The last motor of a robot arm lies inside the wrist and turns the tool hub. Its gearhead shaft enters the hub's 6 mm bore, and the hub has its own bearings. The part asked for mounts the motor without forcing that shaft sideways.

Datum: the hub axis; y across, z up.

- Gearhead: 28 mm square face, 16 mm pilot, four M2.5 threads on a 32.5 mm circle at 45°. The face ends 3 mm behind the wrist's inner wall.
- Wall: flat, with M3 threads at (17, −7) and (−17, 7), reached from behind past the motor.
- Room at the wall: 40.2 mm wide, 38.4 mm high, corners cut by 3.5 mm.
- A switch barrel in the wall at (15.3, 0) sends a 1.6 mm lead backwards.
- Torque: 0.45 N m at peak.
- Assembly is through the wrist's open back.
- Dry room, 100 a year.

Two fixed centrings on one shaft would fight each other, so this plate floats until the shaft has found its place in the hub. Only then are its two screws tightened.

It is laser-cut from aluminium 6061-T6, 3 mm thick to fill the gap between gearhead and wall. The outline of 39.5 × 31 mm leaves 0.35 mm on either side of the room. The M3 screws pass through 3.4 mm slots that are open at the plate's edges, which gives 0.2 mm of float each way. A third open slot lets the switch's lead through, and the plate can be slipped in past it.

The gearhead's four screws are countersunk from the front, since that face lies flat on the wall. A 16.2 mm hole takes the pilot.

Peak torque puts only 0.45 / 0.0368 = 12 N on each wall screw, so clamping holds the plate without dowels.

The part in CadQuery (millimetres):

```python
"""Flange motor plate, drawn flat: x and y are the brief's y and z, and z runs forward along the hub axis, from the gearhead's face at 0 to the wall at 3."""

import math
import cadquery as cq

# planetary gearhead
HEAD_CIRCLE = 32.5
HEAD_SCREW = 2.5
HEAD_PILOT = 16
CLEAR = {2.5: 2.9, 3: 3.4}  # clearance holes
PLATE_T = 3
FLANGE_HOME_R = 15.3
FLANGE_PLATE, FLANGE_PLATE_SCREWS = (39.5, 31), [(17, -7), (-17, 7)]

plate = (
    cq.Workplane("XY")
    .rect(*FLANGE_PLATE)
    .extrude(PLATE_T)
    .edges("|Z")
    .fillet(2)
)

# open slots: for the two screws, and for the home switch's lead
plate = (
    plate.faces(">Z")
    .workplane(origin=(0, 0, 0))
    .pushPoints([(y + math.copysign(3, y), z) for y, z in [*FLANGE_PLATE_SCREWS, (FLANGE_HOME_R, 0)]])
    .slot2D(6 + CLEAR[3], CLEAR[3])
    .cutThruAll()
)

# Pilot hole and screws of a gearhead, in a plate.
plate = (
    plate.faces(">Z")
    .workplane(origin=(0, 0, 0))
    .hole(HEAD_PILOT + 0.2)
    .faces(">Z")
    .workplane(origin=(0, 0, 0))
    .polarArray(HEAD_CIRCLE / 2, 45, 360, 4)
    .cskHole(CLEAR[HEAD_SCREW], 2.24 * HEAD_SCREW, 90)
)

result = plate
```
